An air cylinder's upper piston sets the short working stroke of a welding head. Its rod comes out of the top, and a nut on the rod must land on a fixed support: this part, needed 30 times a year. Heights are from the top of the aluminium cylinder cap. The cap has a boss 62 mm across with an M48 x 1.5 thread 13 mm deep. The nut's lower face has to stop at 100 mm, on a nylon buffer ring 9 mm thick, 62 mm outside and 34 mm inside, which is glued to the support. The 31.94 mm rod slides through the middle without touching. At the 10 bar limit the nut lands with 11.5 kN. The support is screwed in and out with a pin spanner, and stands in the open above a wet work area.

Everything here is round and in compression, so the sleeve is turned from C45 and hard-chromed against the damp.

- The body is 91 mm long: with the 9 mm buffer, the nut stops at 100 mm.
- It is 55 mm across with a 33 mm bore, which clears the rod by 0.5 mm all round.
- A 12 mm M48 thread holds it in the cap, with a relief groove at the shoulder so that the shoulder can seat fully. The landing force therefore goes through the shoulder, not the thread. Inside its 0.5 mm chamfer the seat has π/4 x (54² - 48²) = 481 mm², which puts 11,500 / 481 = 24 MPa on the aluminium.
- The top face supports the nylon over about 1,382 mm², or 8.3 MPa.
- A blind 6 mm hole in the side takes the spanner's pin. It leaves about 3 mm to the bore, so the rod's passage stays whole.

CAD program (CadQuery, mm):

```python
"""Stop sleeve."""

import cadquery as cq

POINT = 0.3
RELIEF_W = 3.15
RELIEF_DROP = 2.3
ROD_D = 32
SPANNER_HOLE = 6
SLEEVE_D = 55
SLEEVE_L = 91
SLEEVE_THREAD = 48
SLEEVE_IN = 12


def section(*points):
    """Half the section of a round piece, through (diameter, z)."""
    return cq.Workplane("XZ").polyline([(d / 2, z) for d, z in points]).close()


def shank(d, z0, z1, edge=1):
    """The section of a round bar with both ends chamfered."""
    return section((0, z0), (d - 2 * edge, z0), (d, z0 + edge), (d, z1 - edge), (d - 2 * edge, z1), (0, z1))


def fine_thread(d, z0, z1):
    """The section's points for a fine thread from its tip at z0 to its relief at the shoulder z1."""
    way = 1 if z1 > z0 else -1
    return [(d - 2, z0), (d, z0 + way), (d, z1 - way * RELIEF_W), (d - RELIEF_DROP, z1 - way * RELIEF_W), (d - RELIEF_DROP, z1)]


thread = section((0, -SLEEVE_IN), *fine_thread(SLEEVE_THREAD, -SLEEVE_IN, 0), (0, 0)).revolve(360, (0, 0, 0), (0, 1, 0))
body = shank(SLEEVE_D, 0, SLEEVE_L, 0.5).revolve(360, (0, 0, 0), (0, 1, 0))
bore = cq.Workplane("XY", origin=(0, 0, -SLEEVE_IN)).circle((ROD_D + 1) / 2).extrude(SLEEVE_L + SLEEVE_IN)

# A hole that ends in the drill's point.
hook_hole = (
    cq.Workplane("YZ", origin=(0, SLEEVE_D / 2, 15))
    .polyline([
        (0, 0),
        (0, SPANNER_HOLE / 2),
        (-SPANNER_HOLE, SPANNER_HOLE / 2),
        (-SPANNER_HOLE - POINT * SPANNER_HOLE, 0),
    ])
    .close()
    .revolve(360, (0, 0, 0), (1, 0, 0))
)

result = body.union(thread).cut(bore).cut(hook_hole)
```
